Ring magnets stacked with like poles together push each other apart, and this ring shuts six of them into their titanium carrier in a vacuum pump's upper bearing, at 60,000 rpm and up to 100 °C. It sits on the top magnet (24 mm inside, 32 mm outside) in the carrier's 31.92 H6 bore, which ends 3 mm higher, and a fixed hub stands 4 mm above the magnet. During assembly a post carrying magnets 23 mm across is lowered through it, pushed sideways by their repulsion, and must not catch on an edge; 2,000 rings are needed a year.

The ring has to hold by grip alone in a thin spinning sleeve, and must not disturb the magnets' field. Aluminium 7075 is not magnetic. It also expands more than titanium, by about 14e-6 x 80 x 32 = 0.036 mm at 100 °C, so the fit tightens as the rotor warms.

The outside is 32 h6, which makes it 0.048 to 0.080 mm tight in the carrier. A 0.3 mm chamfer on the lower edge starts it squarely in the bore. At 3 mm high it ends flush with the carrier and leaves 1 mm to the fixed hub.

The bore is 24 mm, the same as the magnets', so there is no step for the post to catch on and 0.5 mm stays free all round. At the top a 1.5 mm chamfer widens the mouth to 27 mm. It guides the 23 mm post in while the magnets push it aside.

The ring is turned complete from bar.

The model, in OpenSCAD:

```openscad
// Keeper ring. Shuts the outer magnets in, and leads the post past them.

$fn = 96;

OUTER_RING = [24, 32];
KEEPER_H = 3;
EDGE_CHAMFER = 0.3;
LEAD_IN = 1.5;

bore = OUTER_RING[0];
outside = OUTER_RING[1];

// Half the section of a turned piece.
module section() {
    polygon([
        [bore / 2, 0],
        [outside / 2 - EDGE_CHAMFER, 0],
        [outside / 2, EDGE_CHAMFER],
        [outside / 2, KEEPER_H],
        [bore / 2 + LEAD_IN, KEEPER_H],
        [bore / 2, KEEPER_H - LEAD_IN]
    ]);
}

module keeper() {
    rotate_extrude() section();
}

keeper();
```
